This is the cold end of a hot-air engine's displacer cylinder. Zero is its crank-side face; distances run towards the flame.

- A glass guide tube, 15 outside, lies from -3 to 17.
- A bush of 6.03 mm is pressed in between 17 and 23 and guides the displacer's rod.
- The displacer, 12 across, comes back to 24.
- A closed glass tube, 15 ± 0.1 outside, starts at 31 and runs on over the flame, which stands at 60. It must be held gas-tight against 0.3 bar, without touching metal hard.
- A saddle bored 30 mm, the head of an aluminium post on a 165 x 95 mm aluminium base, bears on one side from 13 to 27. Through it, at 21.5, comes an M6 hollow bolt that pulls with 1,250 N, enters 8 mm deep and carries air to and from the displacer's space.

Shed about 6 W to a room at 20 °C while staying near 80 °C. End before 50. We make 5,000 a year.

The body must conduct heat well and keep four bores in line, so it is turned from 6061 aluminium bar, 30 mm across and 46 mm long, then cross-drilled and tumbled.

Twelve fins, 1 mm thick with 1.5 mm gaps, give about 0.011 m² in all. But still air hardly moves in gaps so narrow, so at 60 K the body sheds little more than a plain cylinder: about 2.6 W at 10 W/m²K, 3.4 W short of the 6 W. The saddle must carry the rest into the post and base, so it has to bed on clean, bare metal. Along 60 mm of post, 14 x 14 mm at its neck and 167 W/mK, 3.4 W drops 6 K; the base's top, 0.0157 m² at 6 W/m²K, then stands 36 K above the room. That uses 42 K of the 60 K and leaves 18 K for the joint and for what the burner and the power cylinder put into the base. The grooves are 3.75 mm deep, 2.5 times their width. Between the two sets of fins a plain band takes the bolt and 10 mm of the saddle's width.

Inside, a web from 17 to 23 holds the bush. The guide tube is cemented into a 15.3 mm seat. The displacer has 0.5 mm a side in a 13 mm bore.

The hot tube slides into a 15.2 mm seat with two grooves for 1.5 mm O-rings. The grooves leave 1.2 mm, so the rings are squeezed by 20%; they seal, grip and cushion the glass. The M6 port breaks into the displacer's space just past the web. Its 5 mm hole, 11 mm deep, is finished with a flat-ended cutter: a common drill's point would run 1.5 mm further and break into the bush's hole, which is 1 mm away.

The part in CadQuery (millimetres):

```python
"""Cooler. The glass guide tube is cemented in on a mandrel that sits in the bush."""

import cadquery as cq

PITCH = {2: 0.4, 2.5: 0.45, 3: 0.5, 4: 0.7, 6: 1}  # ISO metric coarse
EDGE = 0.4
PORT_X = 23  # the hollow bolt, from the engine's zero; the crank-side face is at COOLER_X, so the port lies 21.5 from that face
FIN_T, FIN_GAP, FIN_ROOT = 1, 1.5, 22.5
FIN_PITCH = FIN_T + FIN_GAP
COOLER_X, COOLER_D, COOLER_L, COOLER_FINS, COOLER_COLLAR = 1.5, 30, 46, 6, 2
CRANK_END_D, NOSE_D, NOSE_END_D = 25, 24, 18  # the cooler's bevelled ends
COOLER_GROOVES = [z + i * FIN_PITCH for z in (COOLER_COLLAR + FIN_T, COOLER_L - COOLER_COLLAR - COOLER_FINS * FIN_PITCH) for i in range(COOLER_FINS)]
BOND_D = 15.3
WEB_FROM, WEB_TO, COLD_BORE, HOT_SEAT_D, HOT_SEAT = 17, 23, 13, 15.2, 15  # inside the cooler
GLAND_D = 17.4
GLAND_W = 2.2
GLANDS = (34, 42)
PORT_THREAD = 6
PORT_TAP = 9.5
PORT_DRILL = 11
BUSH_HOLE = 6


def boss(d, z0, z1):
    return cq.Workplane("XY", origin=(0, 0, z0)).circle(d / 2).extrude(z1 - z0)


def groove(root, outer, z, width):
    return cq.Workplane("XY", origin=(0, 0, z)).circle(outer).circle(root / 2).extrude(width)


cooler = (
    cq.Workplane("XZ")
    .polyline([
        (0, 0),
        (CRANK_END_D / 2, 0),
        (COOLER_D / 2, COOLER_COLLAR),
        (COOLER_D / 2, COOLER_L - COOLER_COLLAR),
        (NOSE_D / 2, COOLER_L - COOLER_COLLAR),
        (NOSE_END_D / 2, COOLER_L),
        (0, COOLER_L),
    ])
    .close()
    .revolve(360, (0, 0, 0), (0, 1, 0))
)
for z in COOLER_GROOVES:
    cooler = cooler.cut(groove(FIN_ROOT, COOLER_D, z, FIN_GAP))

cooler = (
    cooler
    .cut(boss(BOND_D, 0, WEB_FROM))
    .cut(boss(BUSH_HOLE, 0, COOLER_L))
    .cut(boss(COLD_BORE, WEB_TO, COOLER_L))
    .cut(boss(HOT_SEAT_D, COOLER_L - HOT_SEAT, COOLER_L))
    .faces(">Z").edges(cq.selectors.RadiusNthSelector(0)).chamfer(EDGE)
    .faces("<Z").edges(cq.selectors.RadiusNthSelector(0)).chamfer(EDGE)
)
for z in GLANDS:
    cooler = cooler.cut(boss(GLAND_D, z - GLAND_W / 2, z + GLAND_W / 2))

port = cq.Workplane("XZ", origin=(0, COOLER_D / 2, PORT_X - COOLER_X))
cooler = (
    cooler
    .cut(port.circle(PORT_THREAD / 2).extrude(PORT_TAP))
    .cut(port.circle((PORT_THREAD - PITCH[PORT_THREAD]) / 2).extrude(PORT_DRILL))
)

result = cooler
```
